Before a machine lays sealant round a window, it feels for the glass. A small air cylinder pushes a rod down with about 20 N, and your shoe is what touches the pane. It must not scratch or chip it.

The rod is upright and does not rotate. Its end is flush with the underside of a flat arm, 12 mm wide and 8 mm thick, which runs back 42 mm from the rod's axis. The shoe hangs under this arm. The push should go through the middle of the contact area, or the rod will bind.

With the rod fully out, the arm's underside is still 2 mm above the tip of the sealant nozzle. The shoe has to touch glass at least 10 mm below that tip. Keep within 25 mm of the rod's axis. Glass dust and wet silicone are about. 60 a year.

Acetal is softer than glass, and cured silicone peels off it. The shoe is a plain block of it, milled from bar.

Its height comes from the reach. The arm stops 2 mm above the nozzle's tip, so an 18 mm block touches 16 mm below it, where 10 was asked.

The sole is 28 x 16 mm, centred under the rod so that the push does not tip it. With 20 N on some 430 mm², the pane feels less than 0.05 N/mm². The upright edges are rounded to 4 mm.

The rod's end takes up the middle of the arm, so the fixing has to move aside. One M4 thread goes 10 mm into the top, 9.5 mm back from the centre. A screw through the arm takes 8 mm of it and stays well above the sole, so no metal can reach the glass as the shoe wears.

The part in build123d (millimetres):

```python
"""Probe shoe."""

from functools import cache
from build123d import *

UP = (0, 0, 1)
DOWN = (0, 0, -1)


def pm(half, middle=0):
    return middle - half, middle + half


def at(z, points):
    return [(x, y, z) for x, y in points]


PITCH = {3: 0.5, 4: 0.7, 5: 0.8, 6: 1, 8: 1.25, 10: 1.5, 12: 1.75, 16: 2}
SHOE = (28, 16, 18)
SHOE_SCREW = (-9.5, 0)


def rectangle(x, y):
    """Corners, clockwise from the lower left."""
    return [(x[0], y[0]), (x[0], y[1]), (x[1], y[1]), (x[1], y[0])]


def plate(outline, t, corner=0, plane=Plane.XY, mode=Mode.ADD):
    with BuildSketch(plane) as sketch:
        Polygon(*outline, align=None)
        if corner:
            fillet(sketch.vertices(), corner)
    extrude(sketch.sketch, t, dir=plane.z_dir, mode=mode)


def turned(profile, points=((0, 0, 0),), way=UP, mode=Mode.ADD):
    """A profile of (radius, length) revolved about an axis that runs from each point along way."""
    with BuildSketch(Plane.XZ) as sketch:
        Polygon(*profile, align=None)
    body = revolve(sketch.sketch, Axis.Z, mode=Mode.PRIVATE)
    with Locations(*(Plane(point, z_dir=way).location for point in points)):
        add(body, mode=mode)


def tapped(m, points, depth, way=UP):
    """Blind threads, drilled three pitches deeper."""
    core, end = (m - PITCH[m]) / 2, depth + 3 * PITCH[m]
    turned([(0, 0), (m / 2, 0), (m / 2, depth), (core, depth), (core, end), (0, end + 0.6 * core)], points, way, Mode.SUBTRACT)


@cache
def make_probe_shoe():
    with BuildPart() as part:
        plate(rectangle(pm(SHOE[0] / 2), pm(SHOE[1] / 2)), SHOE[2], 4)
        tapped(4, at(SHOE[2], [SHOE_SCREW]), 10, DOWN)
    return part.part


result = make_probe_shoe()
```
